- Closes the side of a wheeled charger's chassis, below the cabinet, and comes off for service at the electrics behind it.
- Datum: x from mid-length, z from the floor; mm.
- It lies on a steel rail, z 350 to 410, with M6 threads at x = ±217 and ±600, z = 397.
- Above it is the cabinet floor at z = 410. End fascias start at x = ±740.5.
- Wheels turn at x = −470 and 420. A trim ring of 210 inner radius and 26 width is bonded round each opening, centred at z = 142.
- Two twin ultrasonic sensors at x = −208 and 142, z = 221, each with two 17.8 mm bodies 29 apart that snap into 18 mm holes in 2 mm sheet.
- Wheel liners and a tray wall end 1 to 2 behind it and back it against knocks.
- Both sides of the robot have these positions at the same x. 400 a year. Wet, salted floors.

Everything behind this panel lies in one plane, so it can stay a flat sheet: 2 mm DC01, laser-cut and powder-coated, with no bend. A flat blank can be turned to face either side, and since both sides share their x positions, one part number serves both.

- It is 1,480 long and reaches up to z = 409, 1 below the cabinet floor.
- The arches are cut to a radius of 211. The trim ring's 210 covers the edge by 1.
- Over each arch 56 of sheet remains, and all of it lies on the rail.
- Four 6.6 mm holes along the top are the only fixings, so four screws release the panel, and the sensors' leads are then unplugged. The liners and the tray wall back its lower part.
- The lower edge is at 156 between the wheels and 128 outside them.
- Outline edges are broken by 0.3, as the panel is lifted off by hand.

CAD program (CadQuery, mm):

```python
"""Skirt."""

import cadquery as cq

SIDES = (-1, 1)
FRAME_X = 740
DECK = 410
PLATE = 2
EDGE_BREAK = 0.3  # on the cut edges that a hand meets; sheets too large or too limp to tumble are brushed flat
FRONT_AXLE = -470
REAR_AXLE = 420
SKIRT_Z, SILL_Z = 128, 156  # lower edge outside and between the wheels
ARCH_R = 210
ARCH_Z = 142
SKIRT_SCREW_XS, SKIRT_SCREW_Z = (-600, -217, 217, 600), 397
SONAR_XS, SONAR_Z, SONAR_PITCH, SONAR_HOLE = (-208, 142), 221, 29, 18

hem = [(-FRAME_X, SKIRT_Z), (FRONT_AXLE, SKIRT_Z), (FRONT_AXLE, SILL_Z), (REAR_AXLE, SILL_Z), (REAR_AXLE, SKIRT_Z), (FRAME_X, SKIRT_Z)]
skirt = (
    cq.Workplane("XZ")
    .polyline([*hem, (FRAME_X, DECK - 1), (-FRAME_X, DECK - 1)])
    .close()
    .extrude(-PLATE)
    .pushPoints([(FRONT_AXLE, ARCH_Z), (REAR_AXLE, ARCH_Z)])
    .circle(ARCH_R + 1)
    .cutBlind(-PLATE)
    .faces("<Y or >Y")
    .edges()
    .chamfer(EDGE_BREAK)
    .pushPoints([(x, SKIRT_SCREW_Z) for x in SKIRT_SCREW_XS])
    .circle(6.6 / 2)
    .cutBlind(-PLATE)
    .pushPoints([(x + s * SONAR_PITCH / 2, SONAR_Z) for x in SONAR_XS for s in SIDES])
    .circle(SONAR_HOLE / 2)
    .cutBlind(-PLATE)
)

result = skirt
```
